A T-handle closes a clamp on a drum rack, and this is the cross-piece that the fingers turn. It passes through a steel hub 14.5 mm in diameter, in a reamed hole of 8.6 mm square to the hub's axis, and must stay centred there for good without a separate fastener. Inside the hub, the hole is partly broken into by a 9.2 mm chamber.

The user puts 5 N·m on it, bare-handed and often with damp fingers. Its ends must stay within 31 mm of the hub's axis, so as not to take more of the rack than the rest of the clamp. We need 20,000 a year.

Length sets the comfort. At 56 mm the ends reach 28 mm from the axis, inside the 31 mm allowed, and two fingers pushing about 50 mm apart need 5 / 0.05 = 100 N each.

The bar is cut from C10C wire. One blow rounds the ends to 1.2 mm and upsets the middle, which is then knurled; the bar is chromed against sweat. The shank is 8.5 mm, so half the bar slips through the 8.6 mm hole without scraping its chrome. The knurled middle is 8.7 mm across and bites with 0.1 mm of interference. It is 11 mm long. The hub is round, so at the sides of the hole it is only 2 × √(7.25² − 4.3²) = 11.7 mm through, not 14.5 mm; no sharp teeth show outside as long as the bar is pressed in to within 0.3 mm of centre.

The part in CadQuery (millimetres):

```python
"""Handle bar."""

import cadquery as cq

BAR_D = 8.5
BAR_L = 56
BAR_END_R = 1.2
KNURL_D = 8.7
KNURL_L = 11

bar = (
    cq.Workplane("XY")
    .circle(BAR_D / 2)
    .extrude(BAR_L / 2, both=True)
    .faces("|Z")
    .edges()
    .fillet(BAR_END_R)
)
knurl = cq.Workplane("XY").circle(KNURL_D / 2).extrude(KNURL_L / 2, both=True)

result = bar.union(knurl)
```
